The 3.04 mm sheet deck of a climbing robot needs a stiffener across its front edge and another across its rear edge, 24 a year in all. Each lies on the deck and is held by M6 bolts 157 mm left and right of the middle. At the rear, a third M6 bolt on the same line, 40 mm right of the middle, anchors the tether and may be pulled rearward, level with the deck, with 1,400 N. A control box stands on the deck with its wall 21 mm from the rear bolt line. Mass matters, as people carry the machine, and it works outdoors in the wet.

A flat bar is enough, laser-cut from 6061-T6 and powder-coated. It is 344 x 38.1 x 4.76 mm; half its width is 19 mm, which clears the box by 2 mm. Out of plane it is (4.76 / 3.04)³ = 3.8 times as stiff as the deck strip under it.

The tether's bolt bears on bar and deck together: 1,400 / (6 × 7.8) = 30 MPa. From there the pull spreads into the plane of the deck.

Two windows of 38 x 22 mm, centred 69 mm from the middle, save about 20 g of 168. They leave 8 mm of metal along each edge. Both bars get the third hole, although only the rear one uses it, so there is one part to cut and no wrong one to fit.

CAD program (OpenSCAD, mm):

```openscad
// Bearer.

$fn = 96;

DECK_POST_X = 157;
BEARER = [344, 38.1, 4.76];
TETHER_BOLT_X = 40;
BOTH = [1, -1];
CLEAR_6 = 6.6;

BEARER_WINDOW = [38, 22];  // to save weight
BEARER_WINDOW_X = 69;

module rounded_rectangle(size, radius) {
    offset(r = radius)
        square([size[0] - 2 * radius, size[1] - 2 * radius], center = true);
}

linear_extrude(height = BEARER[2])
    difference() {
        rounded_rectangle([BEARER[0], BEARER[1]], 2);
        for (s = BOTH)
            translate([s * BEARER_WINDOW_X, 0])
                rounded_rectangle(BEARER_WINDOW, 6);
        for (x = [DECK_POST_X, -DECK_POST_X, TETHER_BOLT_X])
            translate([x, 0])
                circle(d = CLEAR_6);
    }
```
